Service staff reach the connectors in a robot's base through an opening on top, 167 by 240 mm. Design its lid.

The machined rim around it measures 212 by 283 mm, with a gasket already sunk into it. The gasket's recess is 0.8 mm deep and runs from the opening out to 201 by 274 mm, so the lid seats on the metal round that. Ten M6 threads are given, measured from the middle of the rim along its short and long sides: (±93.5, ±45), (±93.5, ±130) and (0.5, ±130).

The robot turns above this place. A bolt head under it sweeps across the lid 10 mm above the rim, right over some of the fixing points, so nothing may stand higher. People will step on the lid when they climb into the cell: count on 1 kN in the middle. Weld spatter falls on it. We need 600 a year.

Height rules here. The lid and its screw heads share 10 mm under the sweeping bolt. M6 button heads are 3.3 mm high, so a 5 mm plate makes 8.3 mm and leaves 1.7 mm. Ordinary cap heads, 6 mm high, would be struck.

Is 5 mm enough for a foot? It rests outside the gasket's recess, so it spans 201 mm. Taken as a plain strip, 167 mm wide over the 201 mm span, 1 kN bends it with 50 N m. On a section modulus of 696 mm³ that is 72 MPa, less than a third of what 6061-T6 stands, and the real plate is held on all four sides.

A flat plate also seats evenly on the rim, so it is laser-cut with ten 6.6 mm holes and its faces need no machining. It measures 205 by 278 mm with 10 mm corner radii: 19 mm past the opening on every side, 2 mm past the gasket's recess, 9 mm past the screw centres, and inside the rim's edge, where no toe catches it.

A laser leaves sharp edges, and staff lift the lid off by hand. All its cut edges, those of the holes too, are therefore broken by 0.3 mm, by tumbling or with a chamfer mill, before it is painted. Underneath, 1.7 mm of the 2 mm past the gasket's recess still seats on the metal, and the 10.5 mm screw heads cover the holes' 7.2 mm mouths.

The part in build123d (millimetres):

```python
"""Box lid. x runs along the rim's short side and y along its long side; the middle of the rim is at (-280.5, 0), and the lid's underside at z = 0."""

import math
from build123d import *

CLEARANCE = {3: 3.4, 4: 4.5, 5: 5.5, 6: 6.6, 8: 9, 10: 11, 16: 18.5}
BOX_LID = (-383, -139, -178, 139, 10)
LID_THICK = 5
EDGE_BREAK = 0.3  # on all cut edges, by tumbling or chamfer mill, before painting
CUT = Mode.SUBTRACT


def polar(radius, angle, about=(0, 0)):
    return about[0] + radius * math.cos(math.radians(angle)), about[1] + radius * math.sin(math.radians(angle))


def heading(a, b):
    return math.degrees(math.atan2(b[1] - a[1], b[0] - a[0]))


def corners(polygon):
    """The plan of a polygon with rounded corners."""
    plan = []
    for before, (u, v, radius), after in zip(polygon[-1:] + polygon, polygon, polygon[1:] + polygon[:1]):
        way = heading(before, (u, v))
        bend = (heading((u, v), after) - way + 180) % 360 - 180
        radius = math.copysign(radius, bend)
        plan.append((*polar(radius / math.cos(math.radians(bend / 2)), way + 90 + bend / 2, (u, v)), radius))
    return plan


def box(u0, v0, u1, v1, radius):
    return corners([(u0, v0, radius), (u1, v0, radius), (u1, v1, radius), (u0, v1, radius)])


def face(plan):
    """The sketch inside a plan."""
    with BuildSketch() as sketch:
        if len(plan) == 1:
            with Locations(plan[0][:2]):
                Circle(plan[0][2])
        else:
            pairs = list(zip(plan, plan[1:] + plan[:1]))
            outward = [heading(a, b) - math.degrees(math.acos((a[2] - b[2]) / math.dist(a[:2], b[:2]))) for a, b in pairs]
            with BuildLine():
                for k, (a, b) in enumerate(pairs):
                    sweep = (outward[k] - outward[k - 1]) % 360 - 360 * (a[2] < 0)
                    ThreePointArc(*[polar(a[2], outward[k - 1] + sweep * part, a) for part in (0, 0.5, 1)])
                    Line(polar(a[2], outward[k], a), polar(b[2], outward[k], b))
            make_face()
    return sketch.face()


def plate(plan, thickness, holes=(), window=None):
    """Flat stock: holes are (places, diameter)."""
    with BuildSketch() as blank:
        add(face(plan))
        if window:
            add(face(window), mode=CUT)
        for places, diameter in holes:
            with Locations(*places):
                Circle(diameter / 2, mode=CUT)
    extrude(blank.sketch, thickness, dir=(0, 0, 1))


LID_SCREWS = [(x, y) for x in (BOX_LID[0] + 9, BOX_LID[2] - 9) for y in (-130, -45, 45, 130)] + [(-280, -130), (-280, 130)]

with BuildPart() as lid:
    plate(box(*BOX_LID), LID_THICK, [(LID_SCREWS, CLEARANCE[6])])
    chamfer([edge for edge in lid.edges() if edge.bounding_box().size.Z < 0.1], EDGE_BREAK)

result = lid.part
```
